The upper arm of a reception robot hangs from a hinge servo, and a twist unit sits below it. Two of these parts join them, one on each side of the 34 mm wide bodies. Two arms make 400 a year.

Datum is the hinge axis; x runs along that axis from the limb's middle, y up the limb. The servo has M3 threads at (−12, −24) and (12, −66). The twist unit has them at (−8, −120) and (16, −120).

It must stop the hinge about 2° beyond its range; one part alone may then take 48 N m. At either end of that range the legs of the shoulder's fork show a straight edge at y = −14, across the part. The legs lie from x = 24.5 to 29.5 on one side and 25.5 to 30.5 on the other. At worst, 150 N acts along x at y = −444, shared by the pair. Covers keep it dry.

Both bodies are 34 mm wide, so a flat plate on each side joins them without a bend. It is laser-cut from 2 mm 5052 aluminium, and one outline fits both sides and both arms.

The top edge carries the stop. Two wings spread it to 59 mm, so that it reaches across the fork's legs. It lies at y = −14.7, which leaves 0.7 mm to their edges. The plate's outer face is 19 mm from the axis, so the gap closes after 0.7 / 19 rad = 2.1°.

Below the wings the plate is 36 mm wide. The load lies in its plane, which is its stiff direction. At the lower servo screw each plate carries 150 × 378 / 2 = 28 N m, or about 75 MPa beside the hole; the sheet yields at about 190.

Four 3.4 mm holes take the M3 screws. At the stop, 48 N m puts 1.3 kN on each wing: about 190 MPa at its root, right at the yield, so this must be tested.

CAD program (CadQuery, mm):

```python
"""Upper link."""

import math
import cadquery as cq

HORN_PROUD = 2.5
BIG_DEEP = 44
SERVO_PITCH = 24
SHOULDER_ROWS = (24, 66)
SMALL_ROW = 18
SMALL_MID = 4
SHORT_YOKE_T = 5
YOKE_HALF = BIG_DEEP / 2 + HORN_PROUD
YOKE_W = 28
LONG_YOKE = 35
WING_H = 6
STOP_GAP = 0.7
SPINDLE_L = 41
LINK_T = 2
UPPER_ARM = 214
TWIST_AT = UPPER_ARM - LONG_YOKE - SPINDLE_L
CLEAR = {3: 3.4, 4: 4.5, 5: 5.5, 6: 6.6, 8: 9}

UPPER_SPOTS = [(-SERVO_PITCH / 2, SHOULDER_ROWS[0]), (SERVO_PITCH / 2, SHOULDER_ROWS[1])]
SMALL_SPOTS = [SMALL_MID - SERVO_PITCH / 2, SMALL_MID + SERVO_PITCH / 2]

ROLL_WING = YOKE_W / 2 + STOP_GAP
top = -ROLL_WING
wing = YOKE_HALF + SHORT_YOKE_T

row, waist = TWIST_AT - SMALL_ROW, max(62, UPPER_SPOTS[1][1] + 12)

# the shallow bends of the sides, rounded at 10: angle from upright, and length from corner to arc end
BEND_R = 10
right = math.atan2(21 - 18, row - 12 - waist)
left = math.atan2(18 - 14, row + 7 - waist)
right_t = BEND_R * math.tan(right / 2)
left_t = BEND_R * math.tan(left / 2)

plate = (
    cq.Workplane("XY")
    .moveTo(-18, top - WING_H - 8)
    .lineTo(-wing, top - WING_H)
    .lineTo(-wing, top)
    .lineTo(wing, top)
    .lineTo(wing, top - WING_H)
    .lineTo(18, top - WING_H - 8)
    .lineTo(18, -waist + right_t)
    .tangentArcPoint(
        (18 + right_t * math.sin(right), -waist - right_t * math.cos(right)), relative=False
    )
    .lineTo(21 - right_t * math.sin(right), -row + 12 + right_t * math.cos(right))
    .tangentArcPoint((21, -row + 12 - right_t), relative=False)
    .lineTo(21, -row - 7)
    .lineTo(-14, -row - 7)
    .lineTo(-18 + left_t * math.sin(left), -waist - left_t * math.cos(left))
    .tangentArcPoint((-18, -waist + left_t), relative=False)
    .close()
    .extrude(LINK_T)
)

# wing tips, wing roots and the foot
wing_roots = cq.selectors.BoxSelector(
    (-wing - 1, top - WING_H - 9, -1), (wing + 1, top - WING_H + 1, LINK_T + 1)
)
plate = (
    plate
    .edges("|Z").edges(">Y").fillet(1)
    .edges("|Z").edges(wing_roots).fillet(2)
    .edges("|Z").edges("<Y").fillet(4)
)

window = (
    cq.Workplane("XY")
    .center(1, -(waist + row - 10) / 2)
    .slot2D(row - 10 - waist, 16, 90)
    .extrude(LINK_T)
)

holes = (
    cq.Workplane("XY")
    .pushPoints([(y, -z) for y, z in UPPER_SPOTS] + [(y, -row) for y in SMALL_SPOTS])
    .circle(CLEAR[3] / 2)
    .extrude(LINK_T)
)

result = plate.cut(window).cut(holes)
```
